A prosthetic thumb's tip hangs on its end joint by two side plates. Needed: the plate on the side away from the palm, 100 a year. Datum: the joint's axis; z toward the tip, x toward the nail.
- The tip's flank has a flat seat, 8.4 mm from the thumb's mid-plane, in a recess whose sides taper from a circle of 8.85 mm radius about (1.3, 1) to a round end of 4.45 mm radius about (0, 23). M2 threads lie at (0, 16.6) and (0, 21.8).
- The thumb's body turns 0.2 mm inside the seat's plane.
- The joint's screw comes from the far side. Its 3 mm shoulder ends 1 mm past the seat's plane; 2 mm of M2 thread follow, and nothing else holds it.
- A steel rod, 1 mm thick with a 2.5 mm eye in a round end of 2.3 mm radius, and 2.4 mm wide behind it, curls the tip. It turns about (-5.3, 1.4) between plate and body and runs back along the thumb, swinging 30 degrees toward +x and 43 toward -x. Load 45 N.
- The tip presses with 15 N, 24 mm from the joint.

Three things meet in a small space: a thread for the joint's screw, a pivot for the rod and two fixing screws. A plate of 7075 aluminium, 3 mm thick, has room for all of them and is milled from its two faces.

The outline is a taper between two circles, 8.7 mm radius about (1.3, 1), close to the joint, and 4.3 mm at the far end, so it drops into the tip's recess with 0.15 mm of play. The M2 heads sink into 4.2 mm seats, 1.3 mm deep.

The rod runs in a pocket 1.2 mm deep that widens away from the tip to allow its swing. A stud of 2.42 mm, left standing in the pocket, carries the rod's eye.

The joint's shoulder sits 1 mm deep in the plate, and its thread has five turns behind that. The pocket's straight edge cuts about 0.5 mm into one side of the shoulder's seat. The swing doesn't call for that: the rod stays 1 mm clear of the shoulder, so a wall of 0.6 mm could stand between them. The seat holds without it, as the rod's pull presses the shoulder against the side toward the tip, which is whole.

CAD program (FreeCAD, mm):

```python
"""Thumb tip back plate."""

import math
import FreeCAD as App
import Part
from FreeCAD import Vector

AXLE_D = 3
BRACKET_HALF = 8.4
PLATE_T, PLATE_ROUND, PLATE_POCKET, PLATE_SEAT = 3, 1.5, 1.2, 10.1
PIVOT_SEAT = 10.6
THUMB_SHOULDER = 20
THUMB_TIP_PIN_R = 5.5
THUMB_TIP_PIN_ANGLE = 165
THUMB_STUD_D = 2.42
TIP_PLATE = [(1.3, 1, 8.7), (0, 23, 4.3)]
TIP_SCREWS = [(0, 16.6), (0, 21.8)]
Y = Vector(0, 1, 0)


def polar(r, angle, about=(0, 0)):
    return about[0] + r * math.cos(math.radians(angle)), about[1] + r * math.sin(math.radians(angle))


def belt(wheels, y):
    """The face inside a belt laid counter-clockwise round wheels (x, z, r), at a level y."""
    def rim(wheel, angle):
        x, z, r = wheel
        return Vector(x + r * math.cos(angle), y, z + r * math.sin(angle))

    following = wheels[1:] + wheels[:1]
    angles = []
    for (ax, az, ra), (bx, bz, rb) in zip(wheels, following):
        lean = math.asin((rb - ra) / math.hypot(bx - ax, bz - az))
        angles.append(math.atan2(bz - az, bx - ax) - lean - math.pi / 2)
    edges = []
    for k, wheel in enumerate(wheels):
        start, end = angles[k - 1], angles[k]
        middle = start + (end - start) % (2 * math.pi) / 2
        edges.append(Part.Arc(rim(wheel, start), rim(wheel, middle), rim(wheel, end)).toShape())
        edges.append(Part.LineSegment(rim(wheel, end), rim(following[k], end)).toShape())
    return Part.Face(Part.Wire(edges))


def bore(d, p, start, end):
    """A round hole at p (x, z), from one level along y to another."""
    return Part.makeCylinder(d / 2, end - start, Vector(p[0], start, p[1]), Y)


THUMB_TIP_PIN = polar(THUMB_TIP_PIN_R, THUMB_TIP_PIN_ANGLE)
PLATE_FACE = BRACKET_HALF + PLATE_T


def plate_holes(pivot, screws):
    """The back plate takes the pivot screw's thread."""
    holes = []
    for p in screws:
        holes.append(bore(4.2, p, PLATE_SEAT, PLATE_FACE))
        holes.append(bore(2.2, p, BRACKET_HALF, PLATE_SEAT))
    holes.append(bore(AXLE_D, pivot, BRACKET_HALF, THUMB_SHOULDER - PIVOT_SEAT))
    holes.append(bore(2, pivot, BRACKET_HALF, PLATE_FACE))
    return holes


def side_plate(face, room, pin, holes):
    """The thumb's rod lies in a pocket of the inner face, on a stud."""
    plate = face.extrude(Y * PLATE_T)
    outer_rim = [e for e in plate.Edges if abs(e.CenterOfMass.y - PLATE_FACE) < 1e-4]
    plate = plate.makeFillet(PLATE_ROUND, outer_rim)
    stud = bore(THUMB_STUD_D, pin, BRACKET_HALF, BRACKET_HALF + PLATE_POCKET)
    plate = plate.cut(room.extrude(Y * PLATE_POCKET).cut(stud))
    for hole in holes:
        plate = plate.cut(hole)
    return plate


room = belt([(*THUMB_TIP_PIN, 3.3), (-22, -3, 1), (-10, -16, 1), (5, -16, 1)], BRACKET_HALF)

result = side_plate(belt(TIP_PLATE, BRACKET_HALF), room, THUMB_TIP_PIN, plate_holes((0, 0), TIP_SCREWS))
Part.show(result)
```
